An optical port ships closed and is opened by a technician's fingers, perhaps gloved. We need the closure, 200,000 a year, reusable and harmless to the port.

With the port's mouth at x=0, inward positive, and its axis at y=z=0 (mm): the mouth is 12.7 wide, 7.8 high and 5.5 deep. Behind it a funnel leads by x=6.7 into a port 8.7 x 5.1. Two sprung hooks stand in the mouth from x=0.4 to 2, 8.6 apart; behind them the gap is 9.6. Two guide pins, 0.7 in diameter at y=±2.3, reach forward to x=7.8. The polished fibre face at x=10.3 must not be touched.

In front of the mouth, a handle's rails leave 14.3 between them. The plug must stay in when the module is shaken or turned over, and come out with a straight pull.

Friction is enough to hold it, so the plug is one piece of EPDM, pressed from a weighed charge in a mould parted round its middle. Soft rubber can't scratch pins or ferrule.

The stem measures 9.0 x 5.7 mm against a port of 8.7 x 5.1 mm, so it is squeezed on all sides. It ends at 9.2 mm, 1.1 mm short of the fibre face. A fork 6.2 mm wide from x = 6.8 clears the pins. Near the mouth the stem is necked to 8.4 mm, so the hooks rest unstrained and keep their spring.

Two ribs 8.4 mm high are squeezed in the 7.8 mm mouth and steady the plug against tilting. A cap of 14 x 10.4 mm covers the opening and stops against its rim, and it passes between the rails.

For the fingers there is a flat grip 3 mm thick that widens to 12.6 mm at its end, with six flutes on each face.

CAD program (FreeCAD, mm):

```python
"""Dust plug. Along the port's axis; x = 0 is the cap's face that meets the port's rim."""

import math

import FreeCAD as App
import Part
from FreeCAD import Vector

CORNER_R = 0.5
PLAY = 0.1
PORT_W = 8.7
PORT_H = 5.1
SLEEVE_H = 7.8
CATCH_X = 2
CATCH_GAP = 8.6
FACE_X = CATCH_X + 8.3  # where the ferrules meet
PIN_PITCH = 4.6
PIN_OUT = 2.5
CAP_L, CAP_W, CAP_H = 3.8, 14, 10.4
GRIP_T, GRIP_ROOT_R, GRIP_OUTLINE = 3, 0.7, [(-14.2, 6.3), (-10.3, 6.3), (-8, 4.2), (1 - CAP_L, 4.2)]
FLUTE_X, FLUTE_PITCH, FLUTE_W, FLUTE_DEPTH, FLUTE_LENGTHS = -13, 1.55, 1.1, 0.5, (11, 11, 9.6, 7, 7, 7)
STEM_L, STEM_W, STEM_H = 9.2, PORT_W + 0.3, PORT_H + 0.6  # squeezed in the port
PIN_ROOM_X, PIN_ROOM_W = FACE_X - PIN_OUT - 1, PIN_PITCH + 1.6
RIB_L, RIB_W, RIB_H, RIB_PITCH = 5, 1.4, SLEEVE_H + 0.6, 6  # squeezed between the mouth's roof and floor

X = Vector(1, 0, 0)
Z = Vector(0, 0, 1)


def mirrored(half):
    """The whole outline from its +y half."""
    return [*((x, -y) for x, y in half), *half[::-1]]


def edges_along(shape, axis):
    return [e for e in shape.Edges if e.tangentAt(e.FirstParameter).cross(axis).Length < 1e-6]


def rounded_box(length, width, height, x, y, axis, radius):
    """A box from x on, centred on y and on z = 0, with its edges along the axis rounded."""
    box = Part.makeBox(length, width, height, Vector(x, y - width / 2, -height / 2))
    return box.makeFillet(radius, edges_along(box, axis))


def tapered_pad(width, length, radius, height, taper):
    """A rounded rectangle or slot centred on the origin, raised along z and narrowing by the taper."""
    top_r = radius - height * math.tan(math.radians(taper))
    x, y = width / 2 - radius, length / 2 - radius
    section = [
        Vector(-x - radius, -y, 0),
        Vector(x + radius, -y, 0),
        Vector(x + top_r, -y, height),
        Vector(-x - top_r, -y, height),
    ]
    parts = [Part.Face(Part.makePolygon(section + section[:1])).extrude(Vector(0, 2 * y, 0))]
    if x > 0:
        section = [
            Vector(-x, -y - radius, 0),
            Vector(-x, y + radius, 0),
            Vector(-x, y + top_r, height),
            Vector(-x, -y - top_r, height),
        ]
        parts.append(Part.Face(Part.makePolygon(section + section[:1])).extrude(Vector(2 * x, 0, 0)))
        sweep, corners = 90, ((x, y, 0), (-x, y, 90), (-x, -y, 180), (x, -y, 270))
    else:  # a slot has round ends
        sweep, corners = 180, ((0, y, 0), (0, -y, 180))
    for cx, cy, turn in corners:
        corner = Part.makeCone(radius, top_r, height, Vector(0, 0, 0), Z, sweep)
        corner.Placement = App.Placement(Vector(cx, cy, 0), App.Rotation(Z, turn))
        parts.append(corner)
    return parts[0].multiFuse(parts[1:]).removeSplitter()


outline = [Vector(x, y, -GRIP_T / 2) for x, y in mirrored(GRIP_OUTLINE)]
grip = Part.Face(Part.makePolygon(outline + outline[:1])).extrude(Vector(0, 0, GRIP_T))
grip = grip.makeFillet(1.2, [e for e in edges_along(grip, Z) if e.CenterOfMass.x < 1 - CAP_L - 0.01])
grip = grip.makeFillet(0.4, [e for e in grip.Edges if abs(e.CenterOfMass.z) > GRIP_T / 2 - 0.01])
for k, length in enumerate(FLUTE_LENGTHS):
    flute = tapered_pad(FLUTE_W, length, FLUTE_W / 2, FLUTE_DEPTH, 15)
    flute.translate(Vector(FLUTE_X + k * FLUTE_PITCH, 0, -GRIP_T / 2))
    grip = grip.cut(flute).cut(flute.rotated(Vector(0, 0, 0), X, 180))

cap = rounded_box(CAP_L, CAP_W, CAP_H, -CAP_L, 0, X, 0.9)
cap = cap.makeFillet(0.3, [e for e in cap.Edges if abs(e.CenterOfMass.x + CAP_L / 2) > CAP_L / 2 - 0.01])
plug = cap.fuse(grip).removeSplitter()
at_root = [
    e
    for e in plug.Edges
    if abs(e.CenterOfMass.x + CAP_L) < 0.01
    and abs(e.CenterOfMass.y) < CAP_W / 2 - 2
    and abs(e.CenterOfMass.z) < GRIP_T / 2 + 0.5
]
plug = plug.makeFillet(GRIP_ROOT_R, at_root)

# The stem is forked round the guide pins and necked for the latches' hooks; its ribs steady it in the mouth
stem = rounded_box(STEM_L, STEM_W, STEM_H, 0, 0, X, 0.6)
stem = stem.makeChamfer(0.4, [e for e in stem.Edges if e.CenterOfMass.x > STEM_L - 0.01])
pin_room = rounded_box(STEM_L, PIN_ROOM_W, 2 * STEM_H, PIN_ROOM_X, 0, Z, CORNER_R)
stem = stem.cut(pin_room)
for side in (1, -1):
    neck = rounded_box(
        CATCH_X + CORNER_R, 2, 2 * STEM_H, 0, side * (CATCH_GAP / 2 - PLAY + 1), Z, CORNER_R
    )
    stem = stem.cut(neck)
plug = plug.fuse(stem).removeSplitter()

for side in (1, -1):
    rib = rounded_box(RIB_L - 1, RIB_W, RIB_H, 0, side * RIB_PITCH / 2, X, 0.4)
    rib_tip = tapered_pad(RIB_W, RIB_H, 0.4, 1, 20)
    rib_tip.Placement = App.Placement(
        Vector(RIB_L - 1, side * RIB_PITCH / 2, 0),
        App.Rotation(Vector(1, 1, 1), 120),  # z to x, x to y, y to z
    )
    plug = plug.fuse(rib.fuse(rib_tip).removeSplitter()).removeSplitter()

result = plug
Part.show(result)
```
